- A column carries an arm that climbs a toothed rack. This part joins the rack to the column's wall and makes it straight.
- Datum: the column's foot, and the plane of the rack's back.
- Column: steel tube, 8 mm wall, 2,022 mm high, with a 6 mm weld round its foot. It can be drilled behind the part for screw tips.
- Racks: two, end to end, 24 × 24 mm, from 87 to 2,007 mm up. The tooth roots lie 19.5 mm from the back.
- Rack screws: sixteen M6 of grade 10.9 or 12.9, 8 mm from the back, the first 147 mm up, then every 120. They reach 12.5 mm beyond the rack.
- Rack dowels: 6 mm, on the same line, 30 mm from each rack's ends.
- Load: up to 9.4 kN along the rack when the brake closes. The teeth also push the rack toward its back.
- Metal dust. 100 a year.

A tube's raw wall is not flat enough to seat a rack, so a bar of S355 is welded along it. Its seat and shoulder are milled afterwards, when the weld can no longer bend them.

The seat is 10 mm thick and gives each M6 screw 10 mm of thread. It is 20 mm wide and ends half a millimetre past the tooth roots. Along the rack's back runs a shoulder 5 mm wide and 4 mm high. It sets the line and takes the teeth's push.

Eight screws hold each rack. At about 13 kN each and a friction of 0.12 they resist 12 kN, more than the brake's 9.4. Two dowels per rack keep its place. Their 5.98 mm holes are reamed through the set racks, so the dowels press in.

At 2,012 mm long, the pad starts 9 mm above the column's foot, clear of the weld there.

The model, in CadQuery:

```python
"""Rack pad.

x runs up the column from the pad's lower end, 9 mm above the column's foot.
y = 0 is the plane of the rack's back, and z = 0 is the column's wall.
PAD_Z and RACK_Z are heights above the floor, which is 243 mm below the column's foot.
"""

import cadquery as cq

PAD_T = 10
RACK_PAD_W = 20
PAD_Z = 252
PAD_L = 2012
DATUM_W, DATUM_H = 5, 4  # the shoulder that the rack is pushed against
RACK_Z = 330
RACK_L = 960
RACK_HOLE = 8
RACK_PITCH = 120
RACK_PIN_D = 6
RACK_PIN_END = 30
DOWEL_GRIP = 0.02

RACK_HOLES = list(range(RACK_PITCH // 2, RACK_L, RACK_PITCH))
RACK_ZS = (RACK_Z, RACK_Z + RACK_L)
RACK_SCREW_ZS = [z + s for z in RACK_ZS for s in RACK_HOLES]
RACK_PINS = (RACK_PIN_END, RACK_L - RACK_PIN_END)
RACK_PIN_ZS = [z + s for z in RACK_ZS for s in RACK_PINS]

RACK_PAD_HOLES, RACK_PAD_PINS = ([(z - PAD_Z, -RACK_HOLE) for z in zs] for zs in (RACK_SCREW_ZS, RACK_PIN_ZS))

pad = (
    cq.Workplane("YZ")
    .polyline(
        [
            (-RACK_PAD_W, 0),
            (DATUM_W, 0),
            (DATUM_W, PAD_T + DATUM_H),
            (0, PAD_T + DATUM_H),
            (0, PAD_T),
            (-RACK_PAD_W, PAD_T),
        ]
    )
    .close()
    .extrude(PAD_L)
)

top = cq.Workplane("XY", origin=(0, 0, PAD_T))
pad = pad.copyWorkplane(top).pushPoints(RACK_PAD_HOLES).hole(6)
# drilled and reamed through the racks' own dowel holes, once the racks are set and screwed down
pad = pad.copyWorkplane(top).pushPoints(RACK_PAD_PINS).hole(RACK_PIN_D - DOWEL_GRIP)

result = pad
```
